This is the body of a rodless air cylinder, 888 mm long between its heads. The datum is midway between the two bore axes.

Two pistons with 32 mm lip seals run 48 mm apart. A 3.2 mm web rises from each to the load. Inside, a 9 x 0.2 mm steel band with edges bevelled at 4° closes each web's opening. Outside, a 19.5 mm band lies on top, 24 mm above the datum. Magnet strips, 3 wide and 6 high, sit under it, 5.8 mm either side of the web's centre.

Head screws: M6 at (±41, ±17), M5 at (±5.5, 18). The heads' spigots are 31.8 mm. The carriage passes 26 mm above the datum, the machine floor lies 26 mm below, and the width limit is 105 mm.

Air is at 8 bar. Under 900 N at mid-length, on supports 950 mm apart, sag is limited to 0.5 mm. Switch brackets clip along both sides. 400 a year, other lengths to order.

Any length from one tool, with two bores and many small grooves, means an extrusion in 6063-T6. It is sawn, slotted, sized and anodised.

The section is 93 x 49 mm, with about 645,000 mm⁴, and sags 0.36 mm under 900 N. The 5 mm slots leave the web 0.9 mm each side and open each bore into a C. Its 9 mm floor then bends by 6 x 25.6 x 20.5 / 81 = 39 MPa at 8 bar.

Beside each slot the bore ends in two lands sloping at 4°, which match the band's edges. The screw channels run the full length at tapping size, so only the ends are tapped: M6 17 mm deep, M5 12 mm.

A 1 mm chamfer at each bore mouth leads the seals in. Two grooves in each side leave a 23 mm dovetail rail for switches, and an undercut groove below takes mid supports. The underside stays 1 mm off the floor, more than the sag.

The model, in FreeCAD:

```python
"""Barrel."""

from math import radians, sin, sqrt, tan

import FreeCAD as App
import Part
from FreeCAD import Vector

BORE = 32
BORE_PITCH = 48
STROKE = 700
DEAD_LENGTH = 250
BORES = (-BORE_PITCH / 2, BORE_PITCH / 2)
HEAD_T = 31
CORNER_SCREW_Y = 41
CORNER_SCREW_Z = 17
CENTRE_SCREW_Y = 5.5
CENTRE_SCREW_Z = 18
CORNER_SCREWS = [(y * CORNER_SCREW_Y, z * CORNER_SCREW_Z) for y in (-1, 1) for z in (-1, 1)]
CENTRE_SCREWS = [(y * CENTRE_SCREW_Y, CENTRE_SCREW_Z) for y in (-1, 1)]
BARREL_L = STROKE + DEAD_LENGTH - 2 * HEAD_T
BARREL_W, BARREL_TOP, BARREL_BOTTOM = 93, 24, -25
BARREL_BEVEL_TOP, BARREL_BEVEL_BOTTOM, BARREL_ROUND = 5, 3, 4
RAIL_W, RAIL_GROOVE_W, RAIL_DEPTH, RAIL_UNDERCUT = 23, 3, 2, 1.5
VEE_W, VEE_DEPTH = 3.5, 1.5
DOVETAIL_W, DOVETAIL_DEPTH, DOVETAIL_UNDERCUT = 12, 4, 2  # for mid supports
SLOT_W = 5
STRIP_Y = 5.8
STRIP_GROOVE_W, STRIP_GROOVE_H = 3.4, 6.2
DIE_RADIUS = 0.4
BORE_LEAD = 1
M6_CORE, M6_THREAD_DEPTH = 5, 17
M5_CORE, M5_THREAD_DEPTH = 4.2, 12
BEVEL_ANGLE, BAND_SEAT_W = 4, 9.4
BAND_SEAT_Z = sqrt(BORE**2 - BAND_SEAT_W**2) / 2
SLOT_FOOT = BAND_SEAT_Z + (BAND_SEAT_W - SLOT_W) / 2 * tan(radians(BEVEL_ANGLE))

START = -BARREL_L / 2
ALONG = Vector(1, 0, 0)


def mirrored(half):
    """A symmetric outline from the points of its right half."""
    return half + [(-u, *rest) for u, *rest in reversed(half) if u]


def rounded(corners):
    """A closed wire at the barrel's start from (y, z, corner radius) points."""
    points = [Vector(START, y, z) for y, z, _ in corners]
    arcs = []
    for i, (_, _, radius) in enumerate(corners):
        corner = points[i]
        back = (points[i - 1] - corner).normalize()
        ahead = (points[(i + 1) % len(points)] - corner).normalize()
        half_angle = back.getAngle(ahead) / 2
        length = radius / tan(half_angle)
        middle = corner + (back + ahead).normalize() * (radius / sin(half_angle) - radius)
        arcs.append((corner + back * length, middle, corner + ahead * length))
    edges = []
    for i, arc in enumerate(arcs):
        edges.append(Part.Arc(*arc).toShape())
        edges.append(Part.LineSegment(arc[2], arcs[(i + 1) % len(arcs)][0]).toShape())
    return Part.Wire(edges)


def bore_section():
    """A bore ends at the top in two sloping lands for the inner band, with the slot's foot between them."""
    half = [(BAND_SEAT_W / 2, BAND_SEAT_Z), (SLOT_W / 2, SLOT_FOOT), (SLOT_W / 2, BARREL_TOP)]
    points = [Vector(START, y, z) for y, z in mirrored(half)]
    arc = Part.Arc(points[-1], Vector(START, 0, -BORE / 2), points[0]).toShape()
    return Part.Face(Part.Wire([arc] + Part.makePolygon(points).Edges))


def barrel_section():
    side, rail = BARREL_W / 2, RAIL_W / 2
    floor = side - RAIL_DEPTH
    # Two grooves in each side leave a dovetail rail for switch brackets
    groove = [
        (side, rail, DIE_RADIUS),
        (floor, rail - RAIL_UNDERCUT, DIE_RADIUS),
        (floor, rail + RAIL_GROOVE_W - RAIL_UNDERCUT, DIE_RADIUS),
        (side, rail + RAIL_GROOVE_W, DIE_RADIUS),
    ]
    half = [
        (DOVETAIL_W / 2 + DOVETAIL_UNDERCUT, BARREL_BOTTOM + DOVETAIL_DEPTH, DIE_RADIUS),
        (DOVETAIL_W / 2, BARREL_BOTTOM, DIE_RADIUS),
        (side - BARREL_BEVEL_BOTTOM, BARREL_BOTTOM, BARREL_ROUND),
        (side, BARREL_BOTTOM + BARREL_BEVEL_BOTTOM, BARREL_ROUND),
        *[(y, -z, radius) for y, z, radius in reversed(groove)],
        *groove,
        (side, BARREL_TOP - BARREL_BEVEL_TOP, BARREL_ROUND),
        (side - BARREL_BEVEL_TOP, BARREL_TOP, BARREL_ROUND),
        (VEE_W / 2, BARREL_TOP, DIE_RADIUS),
        (0, BARREL_TOP - VEE_DEPTH, DIE_RADIUS),
    ]
    return Part.Face(rounded(mirrored(half)))


barrel = barrel_section().extrude(ALONG * BARREL_L)

channels = []
bore = bore_section().extrude(ALONG * BARREL_L)
for y in BORES:
    channels.append(bore.translated(Vector(0, y, 0)))
    for strip_y in (y - STRIP_Y, y + STRIP_Y):
        corner = Vector(START, strip_y - STRIP_GROOVE_W / 2, BARREL_TOP - STRIP_GROOVE_H)
        channels.append(Part.makeBox(BARREL_L, STRIP_GROOVE_W, STRIP_GROOVE_H, corner))
# Screw channels at the taps' core sizes
for y, z in CORNER_SCREWS:
    channels.append(Part.makeCylinder(M6_CORE / 2, BARREL_L, Vector(START, y, z), ALONG))
for y, z in CENTRE_SCREWS:
    channels.append(Part.makeCylinder(M5_CORE / 2, BARREL_L, Vector(START, y, z), ALONG))
barrel = barrel.cut(channels)

# Threads and bore lead-ins, the same at both ends
end_cuts = []
for y, z in CORNER_SCREWS:
    end_cuts.append(Part.makeCylinder(6 / 2, M6_THREAD_DEPTH, Vector(START, y, z), ALONG))
for y, z in CENTRE_SCREWS:
    end_cuts.append(Part.makeCylinder(5 / 2, M5_THREAD_DEPTH, Vector(START, y, z), ALONG))
for y in BORES:
    lead = BORE / 2 + BORE_LEAD
    end_cuts.append(Part.makeCone(lead, 0, lead, Vector(START, y, 0), ALONG))
end_cuts += [tool.rotated(Vector(0, 0, 0), Vector(0, 0, 1), 180) for tool in end_cuts]
barrel = barrel.cut(end_cuts)

result = barrel.removeSplitter()
Part.show(result)
```
